Inside a drone's wing, 410 mm from the centreline, this piece ties the two spar tubes together and holds the screws of a motor boom's fairing under the wing; 120 are needed a year. With x forward and z up from the chord line, the tubes are 25 mm at (40, 3.5) and 12 mm at (−55, 3), the skins' inner faces are about 30 mm apart at the large tube and 16 mm at x = −66, a servo lead passes at (−14, 3.5), four M3 screws come from below at x = 14 and −34, 9 mm each side of the boom's line, and an M4 lock screw runs down through the large tube. The rotor lifts with 50 N at x = 364, and the fairing bears on the wing near x = 114.

Turning about x = 114, the rotor's lift makes 50 N × 250 mm = 12.5 N·m. If the rear screw pair at x = −34 takes it alone, 148 mm away, each screw pulls 42 N. Heat-set inserts in 8.5 mm bosses take that in PA12.

The saddle is 40 mm long and fills the wing's section from x = −66 to 66, so it also bonds to the skins. It is an open tray with a floor and two end walls, all 2.5 mm thick. Powder printing makes it in one piece with the bosses, and the powder falls out of the top.

The large tube runs in a 25.3 mm sleeve over the full length. Two ring grooves are filled with epoxy through 2.5 mm ports once the tube is in, so threading it doesn't wipe the glue away. The end walls take the rear tube and let the lead through, and a 4.5 mm hole passes the lock screw.

CAD program (CadQuery, mm):

```python
"""Saddle. Joins both spar tubes over a boom, and holds the inserts for its fairing."""

import math
import cadquery as cq

BOND = 0.15
GLUE_PORT = 2.5
M3_CLEAR, M4_CLEAR = 3.4, 4.5
M3_INSERT = 4
TRAILING_X = -142
ROOT_CHORD = 260
SKIN, EDGE = 0.9, 1.05  # wall, and half the trailing edge
WING_FOIL = {1: (0.074, 0.145), -1: (0.048, 0.065)}  # upper and lower side: crest by chord, slope of the trailing wedge
WEDGE = 56  # straight run ahead of the trailing edge
SPAR, REAR_SPAR = (40, 3.5, 25, 22), (-55, 3, 12, 10)  # carbon tubes: x, z, outside, bore
SERVO_WAY = (-14, 3.5, 20, 10)
FAIRING_SCREWS = [(x, y) for x in (14, -34) for y in (9, -9)]


def ordinate(s, chord, crest, slope):
    """Height of one side at s behind the nose: a NACA nose up to the crest at 30%, a blend, and the straight wedge."""
    naca = lambda u: 0.2969 * math.sqrt(u) - 0.126 * u - 0.3516 * u ** 2 + 0.2843 * u ** 3 - 0.1015 * u ** 4
    front, back = 0.3 * chord, chord - WEDGE
    if s <= front:
        return crest * chord * naca(s / chord) / naca(0.3)
    if s >= back:
        return EDGE + slope * (chord - s)
    t = (s - front) / (back - front)
    return crest * chord * (1 + 2 * t) * (1 - t) ** 2 + (EDGE + slope * WEDGE) * t * t * (3 - 2 * t) + slope * (back - front) * t * t * (1 - t)


def foil_points(nose, chord, foil, side, inset=0.0, short=0.0):
    """One side of a section, from the nose to short ahead of the trailing edge."""
    points = [(nose - inset, 0)]
    for s in ((chord - short) * (i / 16) ** 2 for i in range(1, 17)):
        low, z, high = (ordinate(s + step, chord, *foil[side]) for step in (-0.01, 0, 0.01))
        lean = math.atan((high - low) / 0.02)
        back = inset * math.sin(lean) if s < chord - WEDGE else 0
        down = inset * math.cos(lean) if s < chord - WEDGE else inset / math.cos(lean)
        points.append((nose - s - back, side * (z - down)))
    return points


def wall_holes(points, d):
    """Round tools, 3 deep, into both side walls."""
    near = cq.Workplane("XZ", origin=(0, -17, 0)).pushPoints(points).circle(d / 2).extrude(3)
    far = cq.Workplane("XZ", origin=(0, 20, 0)).pushPoints(points).circle(d / 2).extrude(3)
    return near.add(far).combine()


# the room inside the wing's skins
upper, lower = (
    foil_points(TRAILING_X + ROOT_CHORD, ROOT_CHORD, WING_FOIL, side, inset=SKIN + BOND, short=16)
    for side in (1, -1)
)
knots = list(range(len(upper)))
room = (
    cq.Workplane("XZ")
    .spline(upper, parameters=knots)
    .lineTo(*lower[-1])
    .spline(lower[::-1], parameters=knots)
    .wire()
    .extrude(30, both=True)
)

# floor and side walls
saddle = room.intersect(cq.Workplane().box(132, 40, 60))
hollow = room.intersect(cq.Workplane().box(132, 35, 60)).translate((0, 0, 2.5))
saddle = saddle.cut(hollow)

# spar sleeve, and both tubes' bores with their lead-ins
sleeve = cq.Workplane("XZ").center(*SPAR[:2]).circle((SPAR[2] + 3.4) / 2).extrude(20, both=True)
spar_bore = cq.Workplane("XZ").center(*SPAR[:2]).circle((SPAR[2] + 0.3) / 2).extrude(20, both=True)
saddle = (
    saddle.union(sleeve)
    .cut(spar_bore)
    .cut(wall_holes([REAR_SPAR[:2]], REAR_SPAR[2] + 0.3))
    .faces("<Y or >Y")
    .edges("%CIRCLE")
    .chamfer(0.5)
)

# fairing screws
for x, y in FAIRING_SCREWS:
    base = -9 if x > 0 else -6
    saddle = (
        saddle.union(cq.Workplane(origin=(x, y, base)).circle(8.5 / 2).extrude(2 - base))
        .cut(cq.Workplane(origin=(x, y, -15)).circle(M3_INSERT / 2).extrude(15.5))
        .cut(cq.Workplane(origin=(x, y, 0)).circle(M3_CLEAR / 2).extrude(5))
    )

# cable ways, and the screw through the spar
saddle = saddle.cut(wall_holes([SERVO_WAY[:2], (8, 6)], 14))
saddle = saddle.cut(cq.Workplane(origin=(SPAR[0], 0, -20)).circle(M4_CLEAR / 2).extrude(50))

# ring grooves in the spar's bore, and the holes through which they are filled with epoxy once the tube is in
for y in (10, -10):
    at = (SPAR[0], y, SPAR[1])
    saddle = saddle.cut(
        cq.Workplane("XZ", origin=at).circle((SPAR[2] + 1.3) / 2).extrude(1.5, both=True)
    ).cut(
        cq.Workplane("XY", origin=at).circle(GLUE_PORT / 2).extrude((SPAR[2] + 0.3) / 2 + 8)
    )

result = saddle
```
